Two payload rails under a drone are tied together by three bars, 3,000 a year. Datum: the middle between the rails.

Each bar lies on two clamps, centred 65 mm to either side. A clamp's flat top is 27 mm across the rail and 14 mm along it, with holes for M3 screws 55 and 75 mm from the middle. The inner one is threaded from the top; the outer one is clear for the first 8 mm and threaded only in the lower jaw, which its screw draws up to grip the rail. The M3 x 16 screws have 13.5 mm of depth below the top. On two of the bars lies a battery tray, bolted through with M3 at ±30 mm. We want one part number for all three.

The rails hang from dampers further outboard, so the payload bends the bars: up to 1.2 N m each at full thrust, when all of it lies on the tray. A parachute opening is far worse, but is not this bar's case. The bars sit close to aerials, outdoors, and weight counts.

One part number means one drilling: six 3.4 mm holes, at 30, 55 and 75 mm on both sides, of which the third bar leaves the tray's pair empty.

The bar is a flat strip routed from glass-epoxy laminate (FR4), which is strong, weighs about 10 g a bar and does not disturb aerials. It is 160 mm long, which covers both clamps with 1.5 mm over, and 12 mm wide, inside the clamps' 14.

Thickness follows from bending. Through a hole, 8.6 mm of width remains. At 3 mm that section gives 12.9 mm³, and 1.2 N m makes 93 MPa. This laminate bears about 340 MPa in bending, a factor of 3.7. At 2 mm it would be 209 MPa, a factor of only 1.6.

Phenolic laminate of the same 3 mm would save about 3 g a bar and leave the aerials undisturbed too, but it is too weak: it breaks in bending at about 100 to 135 MPa when dry, a factor of only 1.1 to 1.5 before damp and vibration take their share.

With 3 mm under its head, an M3 x 16 screw reaches 13 mm into the clamp, just inside its depth, and the outer one has 5 mm of thread in the lower jaw. The corners have a 2 mm radius.

The model, in CadQuery:

```python
"""Crossbar, of glass-epoxy laminate (FR4)."""

import cadquery as cq

M3_HOLE = 3.4
RAIL_X = 65
RAIL_CLAMP_W = 27
RAIL_CLAMP_SCREW = 10
CROSSBAR_W = 12
CROSSBAR_T = 3
TRAY_SCREW_X = 30

result = (
    cq.Workplane("XY")
    .rect(2 * RAIL_X + RAIL_CLAMP_W + 3, CROSSBAR_W)
    .extrude(CROSSBAR_T)
    .edges("|Z")
    .fillet(2)
    .faces(">Z")
    .workplane(origin=(0, 0, CROSSBAR_T))
    .pushPoints([(s * x, 0) for s in (-1, 1) for x in (TRAY_SCREW_X, RAIL_X - RAIL_CLAMP_SCREW, RAIL_X + RAIL_CLAMP_SCREW)])
    .hole(M3_HOLE)
)
```
